- Job: keep paper dust out of the slot along the top of an air cylinder, while a carrier passes through the slot and under the band.
- Cylinder body: 238 mm long, slot 6.2 mm wide at its mouth. The band lies in a recess 12.2 mm wide, cut as deep as the band is thick.
- Two magnet strips under the recess, 5.1 mm either side of the middle, must hold it down.
- The carrier lifts it 7.5 mm, in a bow that begins and ends 42.5 mm from its crest. The bow travels 100 mm at up to 1 m/s, for five million strokes.
- Beyond each end of the body, set screws press on the band at 6.5 and 13.5 mm. A wall stands at 18.5 mm.
- 1,500 a year.

The band must be magnetic, and springy enough to straighten after every pass. Hardened 420 strip is both.

The bow sets the thickness. Two equal arcs that rise 7.5 mm over 42.5 mm have a radius of (42.5² + 7.5²) / (4 × 7.5) = 62 mm. At 0.15 mm thick the stress is 200,000 × 0.15 / (2 × 62) = 240 MPa, which hardened strip bears elastically. Each pass bends the band both ways, so it must also endure ±240 MPa for five million strokes. Strip hardened to 1,500 MPa endures about 0.4 of that, ±600 MPa, if its edges are free of burrs. Twice the thickness would double the stress.

At 12 mm wide, the band has 0.1 mm of play on each side of the recess and covers the slot by 2.9 mm a side. Its ends lie 16 mm beyond the body, past both set screws and short of the wall. That is 270 mm from end to end, and the bow takes up 1.8 mm more, so the blank is 271.8 mm long.

It is slit and cropped from coil, and its edges are deburred. No forming is needed, because the carrier makes the bow.

The model, in build123d:

```python
"""Dust band. x = 0 is the middle of the cylinder body's length, and z = 0 its underside; the bow is drawn with its crest 20 mm toward +x."""

from build123d import *

STROKE = 100
TABLE_X = 20  # the carrier's place, from the middle of the stroke
TUBE_L = STROKE + 138
TUBE_H = 26
BAND_W = 12
BAND_T = 0.15
BAND_Z = TUBE_H - BAND_T  # it lies flush with the top of the body
BAND_RISE, BAND_RUN, BAND_END = 7.5, 42.5, TUBE_L / 2 + 16  # it ends past both set screws
SIDES = (1, -1)


def across(x, z=0):
    """The plane square to the stroke at x."""
    return Plane.YZ.offset(x).shift_origin((x, 0, z))


def wave_path(end, z, rise, run):
    """The underside of the band: straight in its recess, and one long bow of height rise over the carrier."""
    with BuildLine(Plane.XZ) as path:
        ThreePointArc((TABLE_X - run / 2, z + rise / 2), (TABLE_X, z + rise), (TABLE_X + run / 2, z + rise / 2))
        for side in SIDES:
            TangentArc((TABLE_X + side * run, z), (TABLE_X + side * run / 2, z + rise / 2), tangent=(-side, 0))
            Line((TABLE_X + side * run, z), (side * end, z))
    return Wire(path.edges())


with BuildPart() as band:
    with BuildSketch(across(-BAND_END, BAND_Z)):
        Rectangle(BAND_W, BAND_T, align=(Align.CENTER, Align.MIN))
    sweep(path=wave_path(BAND_END, BAND_Z, BAND_RISE, BAND_RUN))

result = band.part
```
